This piece joins a leaning porcelain insulator to the level foot of its pole bracket, and so carries a whole fuse cutout. The datum is the point where the insulator's axis meets the axis of the socket in its middle.

- Socket: 28 mm in diameter, rising toward the pole at 25° to the horizontal. Its floor is 6 mm past the datum, and its cement filling ends 42 mm from the datum on the pole side.
- The piece must neither pull out of the cement nor turn in it.
- Bracket: a vertical 1/2 inch bolt, 95 mm from the datum toward the pole. The toothed washer on the bracket's foot has its top face 26 mm above the datum. A 22.1 mm lock washer and a nut go on top.
- The bracket's upright stands 58 mm behind the bolt. Its foot ends 21 mm in front of the bolt, toward the datum, and the piece may dip below the foot's top face only beyond that end.
- Load: about 10 kg, two conductors pulling down 100 N each, and a blow of up to 80 N m when the fuse falls (estimate).
- Outdoors for 30 years; 20,000 a year.

One end must lie at 25° and the other level, so the piece is a round shank cranked into a flat pad. Forging makes the crank and the pad from one bar, without a weld in the load path.

The shank is 17.5 mm in diameter, which leaves 5 mm of cement all round. Its tip is chisel-shaped, and behind the tip two notches thin it to about 12 mm. Cement fills them, so the shank can neither slide out nor turn.

The pad is 33 mm across and 9.5 mm thick, with a 13.5 mm hole for the bolt. That leaves a full seat for the 22.1 mm lock washer above and for the toothed washer below. Toward the shank the pad tapers to a neck.

The neck is the weak spot. When the fuse falls, its surface may reach yield (estimate), which is why the steel is S355 and not a milder grade. A drop test has to confirm it. The piece is galvanised for its life outdoors.

The part in CadQuery (millimetres):

```python
"""Centre insert."""

from math import radians, sin, tan
import cadquery as cq

LEAN = 25
FORGE_DRAFT = 6
SOCKET_END = 6
ROD_D, PAD_D, PAD_T, PAD_X, PAD_Z, PAD_HOLE = 17.5, 33, 9.5, -95, 26, 13.5

PAD_MID, CRANK_Z, NECK_X = PAD_Z + PAD_T / 2, PAD_Z + PAD_T - ROD_D / 2, PAD_X + 22
CRANK_X = -CRANK_Z / tan(radians(LEAN))
PAD = [(PAD_X - PAD_D / 2, -PAD_D / 2), (PAD_X + PAD_D / 2, -PAD_D / 2), (NECK_X + 9, -10), (NECK_X + 9, 10),
       (PAD_X + PAD_D / 2, PAD_D / 2), (PAD_X - PAD_D / 2, PAD_D / 2)]


def centre_insert_forging():
    r, tip, reach = ROD_D / 2, 2 - SOCKET_END, CRANK_Z / sin(radians(LEAN))
    shank = (
        cq.Workplane("XZ")
        .moveTo(0, tip)
        .lineTo(r, tip)
        .lineTo(r, reach + 0.1)
        .tangentArcPoint((0.1, reach + r), relative=False)
        .lineTo(0, reach + r)
        .close()
        .revolve(360, (0, 0, 0), (0, 1, 0))
    )

    # a chisel end, and notches that key into the cement
    notch = (
        cq.Workplane("XZ")
        .polyline([(0, 1), (r, 1 + r), (r - 3, 17), (r + 1, 25), (2 * r, 25), (2 * r, -2), (0, -2)])
        .close()
        .extrude(ROD_D, both=True)
        .edges(cq.selectors.BoxSelector((0, -1, 5), (r + 1, 1, 20)))
        .fillet(3)
        .translate((0, 0, tip))
    )
    shank = shank.cut(notch).cut(notch.mirror("YZ")).rotate((0, 0, 0), (0, 1, 0), LEAN - 90)

    along = cq.Vector(CRANK_X - NECK_X, 0, CRANK_Z - PAD_MID)
    neck = (
        cq.Workplane(cq.Plane(origin=(NECK_X, 0, PAD_MID), xDir=along, normal=(0, -1, 0)))
        .polyline([(0, 0), (0, PAD_T / 2 - 0.3), (9, r - 0.3), (along.Length - 1.5, r - 0.3), (along.Length - 1.5, 0)])
        .close()
        .revolve(360, (0, 0, 0), (1, 0, 0))
    )

    outline = (
        cq.Sketch()
        .polygon(PAD + PAD[:1])
        .vertices(">X")
        .fillet(1)
        .reset()
        .vertices(">Y or <Y")
        .fillet(16)
        .reset()
    )
    half_pad = (
        cq.Workplane("XY", origin=(0, 0, PAD_MID))
        .placeSketch(outline)
        .extrude(PAD_T / 2, taper=FORGE_DRAFT)
    )
    pad = half_pad.union(half_pad.mirror("XY", (0, 0, PAD_MID)))

    return shank.union(neck).union(pad)


pad_hole = cq.Workplane("XY", origin=(PAD_X, 0, PAD_MID)).circle(PAD_HOLE / 2).extrude(6, both=True)

result = centre_insert_forging().cut(pad_hole)
```
